- Stops a nodding head's servo from turning, and anchors the head's balance spring. One per robot, 5 a year.
- Datum: pan axis at the platform's top, x across, y rearward, z up. The tilt axis lies along x at z = 39.7.
- Platform: M3 threads at (5, -30) and (-11, -30).
- Servo: its face is at x = 17, with M2.5 threads at y = -32, z = 28.7 and 50.7. Another part centres its output; do not pull it aside.
- Spring: a hook of 1 mm wire at x = -23.5, y = -30, z = 14.2, pulling up with as much as 27 N.
- Torque: 1.5 N m; 4.1 if the servo's current limit fails.
- Room: inside a neck cover of 45.5 mm radius up to the tilt axis, closing to 42.9 at z = 54.7.

Servo and spring sit on opposite sides of the platform's screws, so one U-shaped strip serves both. It is cut and bent from 2.28 mm 5052, 14 mm wide, with 2.5 mm inside radii.

The tall side rises to z = 54.7 and lies flat on the servo's face. Its holes are 3.2 mm for M2.5 screws, so the servo settles where its output puts it before the screws are tightened.

The servo's screws are 32 mm from its axis, so 1.5 N m becomes 47 N, straight up or down. That bends the base at the nearer screw, 13 mm away, where 10.6 mm of width is left beside the hole: 67 MPa. At 4.1 N m it is 183 MPa, still just under the yield of 193.

The low side is 18 mm high. Its middle lies in the spring's line, so the hook does not twist it.

The model, in CadQuery:

```python
"""Yoke horn cheek. A U on the platform: its tall side takes the servo's torque, its low side the balance spring."""

import cadquery as cq

TILT_Z = 358  # height of the tilt axis, which crosses the pan axis
BELT_Z = 149
SHEET, PLATE, SLAB = 2.28, 3.04, 4.76  # stock aluminium
BEND_R = {SHEET: 2.5, PLATE: 3.2}  # inside radii
CLEAR = {2: 2.4, 2.5: 2.9, 3: 3.4, 4: 4.5}
SHELF_TOP = BELT_Z + PLATE
POST_L = 121
SERVO_DEPTH = 34
SERVO_HOLES = [(a, b) for a in (11, -11) for b in (-8, 32)]
DECK_Z = SHELF_TOP + POST_L
DECK_TOP = DECK_Z + PLATE
FLANGE_Z = 32
FLANGE_T = 5.5
PLATFORM_Z = DECK_TOP + FLANGE_Z + FLANGE_T
PLATFORM_TOP = PLATFORM_Z + SLAB
AXIS_H, SERVO_X = TILT_Z - PLATFORM_TOP, SERVO_DEPTH / 2
LEG_X = 20
LEG_T = 5
LEG_OUT = LEG_X + LEG_T
CHEEK_Y, CHEEK_OVER, CHEEK_HOLE, CHEEK_LUG_H = (-37, -23), 15, 3.2, 18  # the cheek holds the servo's tail; its holes are wide, so that the horn sets the servo's place
EAR_T = 3
SPRING_X = EAR_T / 2 - LEG_OUT
CHEEK_SPAN, CHEEK_SPOTS = (SPRING_X - SHEET / 2, SERVO_X + SHEET), [(x, sum(CHEEK_Y) / 2) for x in (5, -11)]
SPRING_FOOT = (-30, -25.5)
SPRING_HOLE = 2.5

BEND = BEND_R[SHEET]
KNEE = BEND + SHEET

(front, rear), (left, right) = CHEEK_Y, CHEEK_SPAN

# the bent strip, seen from the front
cheek = (
    cq.Workplane("XZ", origin=(0, rear, 0))
    .moveTo(left, CHEEK_LUG_H)
    .lineTo(left, KNEE)
    .tangentArcPoint((KNEE, -KNEE))
    .lineTo(right - KNEE, 0)
    .tangentArcPoint((KNEE, KNEE))
    .lineTo(right, AXIS_H + CHEEK_OVER)
    .lineTo(SERVO_X, AXIS_H + CHEEK_OVER)
    .lineTo(SERVO_X, KNEE)
    .tangentArcPoint((-BEND, -BEND))
    .lineTo(left + KNEE, SHEET)
    .tangentArcPoint((-BEND, BEND))
    .lineTo(left + SHEET, CHEEK_LUG_H)
    .close()
    .extrude(rear - front)
)

# round the top corners of both sides
cheek = cheek.edges("|X").filter(lambda e: e.Center().z > KNEE).fillet(4)

cheek = cheek.cut(cq.Workplane("XY").pushPoints(CHEEK_SPOTS).circle(CLEAR[3] / 2).extrude(SHEET))
for x, spots, d in ((SERVO_X, [(-b, a) for a, b in SERVO_HOLES[1::2]], CHEEK_HOLE), (left, [SPRING_FOOT], SPRING_HOLE)):
    cheek = cheek.cut(
        cq.Workplane("YZ", origin=(x, 0, 0))
        .pushPoints([(y, AXIS_H + z) for y, z in spots])
        .circle(d / 2)
        .extrude(SHEET)
    )

result = cheek
```
